- One of four posts that hold a table plate above a cabinet's roof.
- Datum: the roof's upper face, on the post's axis.
- Roof: 6 mm thick, with a 9 mm hole on the axis, reached from below.
- Table plate: 12 mm thick, with a 9 mm hole on the axis, reached from above.
- A rotary actuator hangs 116 mm below the plate and needs at least 10 mm of air under it for its cable.
- The posts stand 169 mm from the actuator's axis. It turns with up to 24 N m, and everything above weighs about 12 kg.
- All four must match in length, or the plate will tilt.
- Coolant mist; 240 a year.

Length comes first: 116 mm for the actuator and 12 mm of air make 128 mm. Both ends are faced on the lathe, so the four posts match and stand square.

The load is small. The torque gives each post 24 / 0.169 / 4 = 36 N sideways. Held at both ends, a 25 mm bar sees 36 × 64 / 1,530 = 1.5 MPa. I choose that diameter for its seat, which is wide enough to keep the plate square round a 9 mm hole.

Bright 6061 bar needs no turning on its outside. Each end gets an M8 thread 20 mm deep, so screws from below and from above engage some 13 mm without reaching the bottom. The rims are chamfered 0.5 mm, and anodising protects against the mist.

The part in build123d (millimetres):

```python
"""Pillar."""

from functools import cache
from build123d import *

X, Y, Z = Vector(1, 0, 0), Vector(0, 1, 0), Vector(0, 0, 1)
UP = (Align.CENTER, Align.CENTER, Align.MIN)
CUT = Mode.SUBTRACT
LEAD_IN = 0.5
PILLAR_D = 25
PILLAR_L = 128
PILLAR_TAP = 20


def facing(point, way, x_dir=None):
    """A place at the point whose z points the given way."""
    way = Vector(way)
    return Plane(origin=point, x_dir=x_dir or (X if abs(way.X) < 0.9 else Y), z_dir=way).location


def holes(points, way, d, depth):
    """Drills the part in hand from each point."""
    with Locations(*[facing(p, way) for p in points]):
        Cylinder(d / 2, depth, align=UP, mode=CUT)


@cache
def make_pillar():
    with BuildPart() as pillar:
        Cylinder(PILLAR_D / 2, PILLAR_L, align=UP)
        chamfer(pillar.edges().filter_by(GeomType.CIRCLE), LEAD_IN)
        holes([(0, 0, 0)], Z, 8, PILLAR_TAP)
        holes([(0, 0, PILLAR_L)], -Z, 8, PILLAR_TAP)
    return pillar.part


result = make_pillar()
```
